Needed: 400 a year of the outer closure for a tiller's rotor bearing, which is packed with grease and works beside thrown soil.

- The bearing sits in a cast hub. Its outer ring, 110 mm across, ends flush with the hub's flat outer face. The cap must stop the ring from moving outward; allow 2 kN.
- The hub's face is 144 mm across, with four M6 tapped holes, 12 mm deep, on a 128 mm circle.
- Inside, a retaining washer 62 mm across and a bolt head turn with the shaft and reach 15 mm beyond the face.
- The bearing must be greased from outside without taking the cap off.
- Stones strike it, and it is stored in the open.

The cap is a shallow dish that has to shrug off stones, so it is sand cast in iron, with its joint face turned, and painted.

Its opening is 100 mm across at the joint, against a 110 mm bearing. The 5 mm lip this leaves bears on the outer ring and holds it in. The four M6 screws share 2 kN, 0.5 kN each.

The room inside is 20 mm deep, 5 mm more than the turning bolt head needs; the rest holds grease. The sloping wall is about 7.5 mm thick and the crown 7 mm, which lets the casting cool evenly. The slopes also let the pattern and the core's shape draw, and give stones no square corner to hit.

The rim is 6 mm thick and 144 mm across, the size of the hub's face, with 6.6 mm holes. A central hole, tapped M6, takes a grease nipple, so new grease enters in front of the bearing.

CAD program (OpenSCAD, mm):

```openscad
// Hub cap.

$fn = 96;

CLEAR_6 = 6.6;
SPIGOT_D = 146;
HUB_CAP_T = 6;
HUB_CAP_H = 27;
HUB_CAP_CIRCLE = 64;
HUB_CAP_OUT = [[SPIGOT_D / 2 - 1, 0], [SPIGOT_D / 2 - 1.3, HUB_CAP_T], [55, HUB_CAP_T, 3], [40, HUB_CAP_H, 5]];
HUB_CAP_BORE = [[50, 0], [36, HUB_CAP_H - 7, 3], [0, HUB_CAP_H - 7]];
eps = 0.1;

function xy(p) = [p[0], p[1]];
function unit(v) = v / norm(v);
function reverse(list) = [for (i = [len(list) - 1 : -1 : 0]) list[i]];

// The arc of radius r that rounds corner p between its neighbours a and b.
function arc(a, p, b, r, steps = 16) =
    let (
        u = unit(a - p),
        v = unit(b - p),
        w = unit(u + v),
        half = acos(u * v) / 2,
        centre = p + w * r / sin(half),
        middle = atan2(-w[1], -w[0]),
        sweep = sign(cross(u, v)) * (90 - half)
    )
    [for (i = [0 : steps])
        let (t = middle + sweep * (1 - 2 * i / steps))
        centre + r * [cos(t), sin(t)]];

// A polygon; a point's third number is the radius of its corner.
module face(points) {
    n = len(points);
    polygon([
        for (i = [0 : n - 1])
            let (p = points[i])
            each len(p) > 2
                ? arc(xy(points[(i + n - 1) % n]), xy(p), xy(points[(i + 1) % n]), p[2])
                : [p]
    ]);
}

module hole(d) {
    translate([0, 0, -eps])
        cylinder(d = d, h = HUB_CAP_H + 2 * eps);
}

module hub_cap() {
    difference() {
        rotate_extrude($fn = 240)
            face(concat(HUB_CAP_OUT, [[0, HUB_CAP_H]], reverse(HUB_CAP_BORE)));

        for (angle = [45 : 90 : 315])
            rotate([0, 0, angle])
                translate([HUB_CAP_CIRCLE, 0, 0])
                    hole(CLEAR_6);

        hole(6); // tapped M6 for the grease nipple
    }
}

hub_cap();
```
